In a lift carriage, each fork hangs on two upright plates: an outer one that runs in the mast, and an inner one that doesn't. A piece near their top must pass the inner plate's share of the load across to the outer one.

Distances are forward from the front of the carriage's cross plate:
- The two plates are 106 mm apart. The inner one is 70 deep, the outer one 111.
- Load: 10 kN fore and aft between them, at each full lift.
- On the right, a measuring wire from below needs an M5 thread at 100, midway between the plates.
- On the left, a sensor target 24 wide and 5 thick needs a straight edge at 110.
- A fixed wall stands at 135.

One part for both sides, 400 a year.

The load lies in the plane of the tie, so a flat plate carries it well. It is laser-cut from 10 mm S355 and welded to the cross plate and to both upright plates.

Along the upright plates it is 70 deep, the full depth of the inner one. The 10 kN shears it by 14 MPa. Taken as held at both ends, it also bends it in its plane: 10,000 × 53 / 8170 = 65 MPa, which suits a welded part that is loaded at each lift.

From there it narrows to a nose that reaches 110. The nose is 36 wide with corners of 10, which leaves a straight edge of about 27 for the 24 mm target. The M5 hole for the wire is tapped at 100. Ten millimetres of plate gives it enough thread without a nut. Both features are on every piece, so there is no left or right to mix up.

The part in CadQuery (millimetres):

```python
"""Upper tie."""

import cadquery as cq

LENGTH = 1687
WIRE_Y = 425
FORK_L = 1150
FORK_W = 180
FORK_X = 195
FORK_T = 6
FORK_R = 8
HEEL_Y = LENGTH - FORK_L
APRON_T = 12
APRON_Y = HEEL_Y - APRON_T
CARRIAGE_X = 240
RIB_X = FORK_X - FORK_W / 2 + FORK_T + FORK_R
RIB_T = 15
RIB_Y = 455
TIE_W = CARRIAGE_X - RIB_X - RIB_T
TIE_T = 10
UPPER_TIE_Y = 415


def both(half):
    """A symmetric outline from its right half."""
    return [*half, *[(-x, y) for x, y in reversed(half)]]


half, depth = TIE_W / 2, APRON_Y - UPPER_TIE_Y
tie = (
    cq.Workplane("XY")
    .polyline(both([(half, 0), (half, RIB_Y - APRON_Y), (18, -depth)]))
    .close()
    .extrude(TIE_T)
    .edges("|Z")
    .edges("<Y")
    .fillet(10)
    .faces(">Z")
    .workplane(origin=(0, WIRE_Y - APRON_Y, TIE_T))
    .hole(5)
)

result = tie
```
